This case carries the output end of a small planetary winch drive; 400 a year. Datum: z = 0 on the chassis face, positive toward the motor.
- The chassis is 2.28 thick, with a 29.8 hole on the axis.
- Two output bearings, 17 x 26 x 5, lie at z = -11 to -6 and -2 to 3. The rear one arrives already on the carrier.
- The carrier's flange is 42 across, from z = 3.5. Planets sweep 55.2 across, from z = 8.
- The ring gear is 7 wide, from z = 6.5. It is pressed in: 60.08 across inside the case, with a straight knurl to hold its torque, and 59.96 across behind that. Its rear end must stand out to centre the motor housing, which meets the case at z = 10.5.
- Six M3 screws pass through to that housing, on radius 34 at 30 degrees and every 60.
- A spool cup of 30.3 bore turns round the front bearing.
- A cord guard takes three M3 screws on radius 26.2, at 0, 120 and 240 degrees, or mirrored.

The cord pulls 490 N sideways at z = -13.2.

Everything that must run true lies on one axis, so I turn the case from 6061 and mill only the ears and holes.

The pull overhangs the bearings, which are 9 apart: 490 x 13.7 / 9 = 746 N on the front one. That seat is 25.99, a press fit. The rear seat is 26.01, so the bearing slides in with the carrier. A rib of 23.5 bore between them gives each outer ring a shoulder.

The nose is 29.5 across. It passes the chassis and leaves 0.4 all round inside the turning cup, with 1.75 of wall over the bearing.

Behind the 3 mm flange, a room 57 across takes the carrier's flange and leaves a 1.5 mm shoulder for the ring gear. The ring gear's seat is 60 across, for a press of 0.08, and 4 deep, so 3 mm of the ring stands out for the motor housing. Six ears, 7 across, carry the through screws outside the 2 mm wall.

The flange has six M3 threads where a guard needs three, so one case serves left and right.

The part in OpenSCAD (millimetres):

```openscad
// Gear case. Holds the output bearings and the ring gear, and the grease between sealed bearings

$fn = 96;
FINE = 288;  // facets of the large radii
eps = 0.01;

M3_CLEAR = 3.4;
CHAMFER = 0.3;
CASE_D = 64;
EAR_D = 7;
EAR_R = 34;
EAR_BLEND = 4;
EAR_ANGLES = [30:60:330];
OUTPUT_BEARING = [17, 26, 5];
HOUSING_PRESS = 0.01;
REAR_SEAT_PLAY = 0.01;  // H7: the rear output bearing is pressed on the carrier first, and slides into the case with it
NOSE_D = 29.5;
NOSE_Z = -11;
RIB_D = 23.5;
FLANGE_T = 3;
GEAR_ROOM_D = 57;
OUTPUT_BEARING_Z = [NOSE_Z, FLANGE_T - OUTPUT_BEARING[2]];
REGISTER_D = 60;
RING_Z = 6.5;
SPLIT_Z = 10.5;
GUARD_SCREW_R = 26.2;
GUARD_TAP_ANGLES = [0:60:300];

REG = REGISTER_D / 2;
C = CHAMFER;
SEAT_OUT = (OUTPUT_BEARING[1] - HOUSING_PRESS) / 2;
SEAT_REAR = (OUTPUT_BEARING[1] + REAR_SEAT_PLAY) / 2;

rib0 = NOSE_Z + OUTPUT_BEARING[2];
rib1 = OUTPUT_BEARING_Z[1];

module polar(r, degrees) {
    rotate(degrees) translate([r, 0, 0]) children();
}

module rod(d, z0, z1) {
    translate([0, 0, z0]) cylinder(d = d, h = z1 - z0);
}

// The drive's outline: a disc with ears for its screws.
module eared() {
    offset(r = -EAR_BLEND) offset(delta = EAR_BLEND) {
        circle(d = CASE_D, $fn = FINE);
        for (a = EAR_ANGLES) polar(EAR_R, a) circle(d = EAR_D);
    }
}

module nose() {
    rotate_extrude($fn = FINE)
        polygon([
            [0, NOSE_Z], [NOSE_D / 2 - C, NOSE_Z], [NOSE_D / 2, NOSE_Z + C],
            [NOSE_D / 2, FLANGE_T / 2], [0, FLANGE_T / 2]
        ]);
}

// Bearing seats with the rib between them, gear room and ring register
module bore() {
    rotate_extrude($fn = FINE)
        polygon([
            [0, NOSE_Z - eps], [SEAT_OUT + C, NOSE_Z - eps],
            [SEAT_OUT + C, NOSE_Z], [SEAT_OUT, NOSE_Z + C],
            [SEAT_OUT, rib0], [RIB_D / 2, rib0],
            [RIB_D / 2, rib1], [SEAT_REAR, rib1],
            [SEAT_REAR, FLANGE_T - C], [SEAT_REAR + C, FLANGE_T],
            [GEAR_ROOM_D / 2, FLANGE_T], [GEAR_ROOM_D / 2, RING_Z],
            [REG, RING_Z], [REG, SPLIT_Z - C],
            [REG + C, SPLIT_Z], [REG + C, SPLIT_Z + eps],
            [0, SPLIT_Z + eps]
        ]);
}

difference() {
    union() {
        linear_extrude(SPLIT_Z) eared();
        nose();
    }
    bore();
    for (a = EAR_ANGLES) polar(EAR_R, a) rod(M3_CLEAR, -eps, SPLIT_Z + eps);
    for (a = GUARD_TAP_ANGLES) polar(GUARD_SCREW_R, a) rod(3, -eps, FLANGE_T + eps);  // M3, for a right or a left guard
}
```
